This piece closes round the free head of a servo in a desk arm's base and carries a circuit board's plate. Sizes are from the table and the servo's vertical axis.

- Servo: 24.7 wide, front end 10.1 ahead; it twists with up to 1.6 N m.
- Tower: 38.2 wide from 40.5 to 61.3 behind, narrower further forward. A ledge lies 38.7 up. Pilot holes for M2 tapping screws are in both flanks, 50.3 behind and 48.6 up.
- A turning link passes over the servo from 64.9 up and round its front 27 from the axis. At the right-hand end of its swing it lands on this piece's flank, 21 behind, with 350 N.
- Plate: a dovetail tongue 14 wide at the neck, 17.6 at the root, 2.4 deep and 18 long, centred 51 up, enters from the left. Its M2 tapping screw sits 13.5 higher.
- A flat lead of three 1.3 wires must be held on the left.
- Needed: 100 a year, for indoor use.

The servo's twist has to be caught at its head. Between head and tail there is a lever of about 35 mm, so 1.6 N m puts some 46 N on the band. I make the band 19.7 mm high, 3 mm thick in front and 2.6 mm at the front of the sides. Crush ribs take up the play against the case.

It is printed upright in PLA, so the layers run round the band and its pull does not part them.

The band stops at 58.4 mm, 6.5 mm below the turning link. Behind the servo it rises into a collar with walls about 4 mm thick, which slides over the tower with 0.2 mm of play and takes the two screws. The dovetail groove is closed at one end, so the plate finds its place.

Where the link lands, the flank is about 7.8 mm thick and stands 0.25 mm clear of the servo's case. It bears on the crush rib 14 mm behind the axis and on the tower from about 28 mm behind. Over these 14 mm the 350 N bends it with 350 × 14 / 4 = 1225 N mm; at 19.7 mm high that is some 6 MPa, little for PLA, which bears about 50 MPa. A clip with a 1.2 mm waist pinches the 1.3 mm wires.

CAD program (CadQuery, mm):

```python
"""Base servo holder."""

import math
import cadquery as cq

HEAD = 10.1
TAIL = 35.1
CASE_HALF = 12.35
PILOT_D = 1.5
M2_CLEAR = 2.2
M2_RECESS = 4.2
M2_FLOOR = 2
POCKET_PLAY = 0.25
SLIDE_PLAY = 0.2
LEAD_IN = 0.5
RIB_WIDTH = 1.2
POCKET_RAMP = 1.5
POCKET_HALF = CASE_HALF + POCKET_PLAY
CLIP = (10, 11, 3.8)                  # cable clip: length, width, height
CLIP_WAIST, CLIP_BELL, CLIP_FLARE = (4.6, 1.2), (6.8, 2.4), 2      # a lead is pinched in the waist and leaves by a bell mouth
CLIP_MOUTH = 1                        # narrower than a wire
FAR = 70                              # reach of a cut that runs out of its piece
TOWER_BACK, TOWER_HALF, TOWER_WAIST, TOWER_NOSE = -61.3, 19.1, -40.5, (-15.3, -7)
PEDESTAL_TOP = 38.7
HOLDER_SCREW = (-50.3, 48.6)
HOLDER_BACK, HOLDER_HALF, HOLDER_TOP = -65.6, 23.3, 69.4
BAND_FRONT, BAND_HALF, BAND_TOP, BAND_RISE, HOLDER_ROUND = 13.3, 15.2, 58.4, 3, 1
COLLAR_END = [(-35.8, -16), (-34, -19.8)]
BAND_RIBS_AT, HOLDER_CLIP = (4, -14), 9
BOARD_Z = 51
DOVETAIL = (2.4, 7, 8.8, 9)            # depth, half neck, half root, half length
PLATE_SCREW_Y = 13.5                  # the screw that locks the dovetail

BAND_SLANT = math.degrees(math.atan2(HOLDER_HALF - BAND_HALF, BAND_FRONT - TOWER_WAIST))


def outline(corners):
    """A closed outline. A corner is (u, v), or (u, v, radius) if it is rounded."""
    points = [c[:2] for c in corners]
    sketch = cq.Sketch().polygon([*points, points[0]])
    for u, v, radius in (c for c in corners if len(c) == 3):
        sketch = sketch.vertices(cq.selectors.NearestToPointSelector((u, v, 0))).fillet(radius).reset()
    return sketch


def both_v(half):
    """Half an outline and its mirror image about v = 0."""
    return [*half, *[(c[0], -c[1], *c[2:]) for c in reversed(half)]]


def both_u(half):
    return [*half, *[(-c[0], *c[1:]) for c in reversed(half)]]


def along_z(sketch, z0, z1):
    """Extrudes a sketch drawn in (x, y)."""
    return cq.Workplane("XY", origin=(0, 0, z0)).placeSketch(sketch).extrude(z1 - z0)


def rib(at, wall, tip):
    """The corners (along, across) of a crush rib that stands on a wall."""
    return [(at - RIB_WIDTH, wall), (at - RIB_WIDTH / 2, tip), (at + RIB_WIDTH / 2, tip), (at + RIB_WIDTH, wall)]


def lead_way(length):
    """The way of a flat lead along x: a waist that pinches it, between two bell mouths."""
    return (
        cq.Workplane("YZ", origin=(-length / 2, 0, 0))
        .rect(*CLIP_BELL)
        .workplane(offset=CLIP_FLARE)
        .rect(*CLIP_WAIST)
        .workplane(offset=length - 2 * CLIP_FLARE)
        .rect(*CLIP_WAIST)
        .workplane(offset=CLIP_FLARE)
        .rect(*CLIP_BELL)
        .loft(ruled=True)
    )


def cable_clip():
    """Two hooks on z = 0 that grip a lead running along x; it snaps in edgewise between them."""
    length, width, height = CLIP
    middle, mouth = CLIP_BELL[1] / 2, CLIP_MOUTH / 2
    slot = (
        cq.Workplane("YZ", origin=(-length / 2, 0, 0))
        .polyline(both_u([(mouth, middle), (mouth, height - LEAD_IN), (mouth + LEAD_IN, height)]))
        .close()
        .extrude(length)
    )
    return (
        cq.Workplane("XY")
        .box(length, width, height + 1, centered=(True, True, False))
        .edges("|X and >Z")
        .fillet(1)
        .translate((0, 0, -1))
        .cut(lead_way(length).translate((0, 0, middle)))
        .cut(slot)
    )


def tower_plan(play=0.0):
    nose_x, nose_y = TOWER_NOSE
    return outline(both_v([(nose_x, nose_y - play, 7), (TOWER_WAIST, -TOWER_HALF - play), (TOWER_BACK - play, -TOWER_HALF - play, 2)]))


def dovetail(play=0.0):
    """Its section in (x, z) on the holder's back."""
    depth, neck, root, _ = DOVETAIL
    return [(HOLDER_BACK + x, BOARD_Z + z) for x, z in both_v([(0, -neck - play), (root - neck, -root - play), (depth + play, -root - play)])]


rear = [(TOWER_WAIST, -HOLDER_HALF), (HOLDER_BACK, -HOLDER_HALF, 1.5)]
sweep_down = [(-FAR, BAND_TOP + BAND_RISE), (TOWER_WAIST, BAND_TOP + BAND_RISE), (TOWER_WAIST + BAND_RISE, BAND_TOP, 5),
              (FAR, BAND_TOP), (FAR, FAR), (-FAR, FAR)]
head = HEAD + SLIDE_PLAY
screw_seat = TOWER_HALF + M2_FLOOR


def on_band_rim(edge):
    """The upper rim of the band's flanks and front, without the lines that cross its top."""
    c = edge.Center()
    return c.x > TOWER_WAIST + 0.1 and c.z > BAND_TOP - 0.1 and (abs(c.y) > 1 or c.x > 0)


# a band round the servo's head, and a taller collar round the tower
holder = (
    along_z(outline(both_v([(BAND_FRONT, -BAND_HALF, 3), *rear])), PEDESTAL_TOP, HOLDER_TOP)
    .faces("<Z")
    .edges()
    .chamfer(LEAD_IN)
    .cut(cq.Workplane("XZ", origin=(0, FAR, 0)).placeSketch(outline(sweep_down)).extrude(2 * FAR))
    .edges()
    .filter(on_band_rim)
    .fillet(HOLDER_ROUND)
    .union(along_z(outline(both_v([*COLLAR_END, *rear])), BAND_TOP - 2 * HOLDER_ROUND, HOLDER_TOP))
    .faces(">Z")
    .edges()
    .chamfer(LEAD_IN)
)

# it drops over the tower and the servo
ribs = [corner for at in sorted(BAND_RIBS_AT) for corner in rib(at, POCKET_HALF, CASE_HALF)]
pocket = outline(both_v([(-TAIL, POCKET_HALF), *ribs, (head, POCKET_HALF)]))
ramp = (
    cq.Workplane("YZ", origin=(-TAIL, 0, 0))
    .polyline(both_u([(POCKET_HALF + LEAD_IN, PEDESTAL_TOP), (CASE_HALF, PEDESTAL_TOP + POCKET_RAMP)]))
    .close()
    .extrude(TAIL + head)
)
holder = (
    holder
    .cut(along_z(tower_plan(SLIDE_PLAY), PEDESTAL_TOP, HOLDER_TOP))
    .cut(along_z(pocket, PEDESTAL_TOP, HOLDER_TOP))
    .cut(ramp)
)

# the screw recesses have a roof that prints without support
screw_x, screw_z = HOLDER_SCREW
r = M2_RECESS / 2
a = r / math.sqrt(2)
screw_hole = (
    cq.Workplane("XZ", origin=(screw_x, screw_seat, screw_z))
    .circle(M2_CLEAR / 2)
    .extrude(2 * screw_seat)
)
recess = (
    cq.Workplane("XZ", origin=(screw_x, HOLDER_HALF, screw_z))
    .moveTo(-a, a)
    .lineTo(0, 2 * a)
    .lineTo(a, a)
    .threePointArc((0, -r), (-a, a))
    .close()
    .extrude(HOLDER_HALF - screw_seat)
)
holder = holder.cut(screw_hole).cut(recess).cut(recess.mirror("XZ"))

dovetail_slot = (
    cq.Workplane("XZ", origin=(0, FAR, 0))
    .polyline(dovetail(1.5 * SLIDE_PLAY))
    .close()
    .extrude(FAR + DOVETAIL[3] + LEAD_IN)
)
plate_screw = (
    cq.Workplane("YZ", origin=(HOLDER_BACK, 0, BOARD_Z + PLATE_SCREW_Y))
    .circle(PILOT_D / 2)
    .extrude(TOWER_BACK - HOLDER_BACK)
)
clip_place = (
    cq.Location((TOWER_WAIST, HOLDER_HALF, screw_z), (0, 0, 1), -BAND_SLANT)
    * cq.Location(cq.Plane(origin=(HOLDER_CLIP, 0, 0), xDir=(0, 0, 1), normal=(0, 1, 0)))
)
holder = (
    holder
    .cut(dovetail_slot)
    .cut(plate_screw)
    .union(cq.Workplane(obj=cable_clip().val().moved(clip_place)))
)

result = holder
```
